A brushed motor in a toy aircraft drives a plastic gear of 64 teeth, module 0.5, pressure angle 20 degrees and profile shift -0.35, at a centre distance of 18.75 mm, and needs a pinion for it: 120,000 a year. Below the motor's front face the gear's teeth lie from 4 to 7 mm, and the 2 mm motor shaft, with a knurl 2.03 mm across, ends at 7.5 mm. The pinion is fitted to the motor first and then passes down through a 7.6 mm hole into mesh; it runs at up to 27,300 rpm with 3.4 mN m.

The centre distance sets the count: 2 x 18.75 / 0.5 - 64 = 11 teeth. So few teeth would be undercut at their roots, so I shift the profile by +0.35, which also matches the gear's -0.35 and keeps the centres. The tip diameter becomes 6.85 mm and passes the 7.6 mm hole.

Brass turns and hobs cleanly and runs well against plastic. The blank is turned and reamed in one set-up and hobbed on its bore, so the teeth run true to the shaft. The 2.00 mm bore is 0.03 mm tight on the knurl, and 1.3 mm of metal remains between bore and tooth root.

At 4.2 mm the face overlaps the gear's 3 mm at both ends, so small height errors cost no contact. One end has a 0.25 mm outer chamfer to find the mesh, the other a chamfered bore to start on the shaft.

The model, in build123d:

```python
"""Pinion. Its lower end is z = 0, 7.5 mm below the motor's front face; +z points to the motor."""

import math
from build123d import *

LEAD_IN = 0.3
MODULE = 0.5
PINION_TEETH = 11
SHIFT = 0.35
BACKLASH = 0.05
PRESSURE_ANGLE = 20
PINION_FACE = 4.2
PINION_BORE = 2
PINION_D = MODULE * (PINION_TEETH + 2 + 2 * SHIFT)


def polar(r, angle):
    return r * math.cos(math.radians(angle)), r * math.sin(math.radians(angle))


def tooth_outline(teeth, shift):
    """An involute spur gear with one tooth on +x."""
    angle, pitch_r = math.radians(PRESSURE_ANGLE), MODULE * teeth / 2
    base_r, tip_r, root_r = pitch_r * math.cos(angle), pitch_r + MODULE * (1 + shift), pitch_r - MODULE * (1.25 - shift)
    thickness = MODULE * (math.pi / 2 + 2 * shift * math.tan(angle)) - BACKLASH

    def half_angle(r):
        roll = math.acos(min(base_r / r, 1))
        return math.degrees(thickness / (2 * pitch_r) + math.tan(angle) - angle - math.tan(roll) + roll)

    low = max(base_r, root_r)
    radii, edges = (low, (low + tip_r) / 2, tip_r), []
    for k in range(teeth):
        middle = 360 * k / teeth
        rising, falling = ([polar(r, middle + side * half_angle(r)) for r in radii] for side in (-1, 1))
        foot = [polar(root_r, middle + turn) for turn in (-half_angle(low), half_angle(low), 360 / teeth - half_angle(low))]
        edges += [Edge.make_three_point_arc(*rising), Edge.make_line(rising[-1], falling[-1]), Edge.make_three_point_arc(*falling[::-1]), Edge.make_line(foot[1], foot[2])]
        if base_r > root_r:
            edges += [Edge.make_line(foot[0], rising[0]), Edge.make_line(falling[0], foot[1])]
    return Face(Wire(edges))


with BuildPart() as pinion:
    with BuildSketch():
        add(tooth_outline(PINION_TEETH, SHIFT))
    extrude(amount=PINION_FACE)
    with BuildSketch(Plane.XZ):  # the turned blank, chamfered where it slides into mesh
        r = PINION_D / 2 + 0.05
        Polygon((PINION_BORE / 2, 0), (r - LEAD_IN, 0), (r, LEAD_IN), (r, PINION_FACE), (PINION_BORE / 2 + LEAD_IN, PINION_FACE), (PINION_BORE / 2, PINION_FACE - LEAD_IN), align=None)
    revolve(axis=Axis.Z, mode=Mode.INTERSECT)

result = pinion.part
```
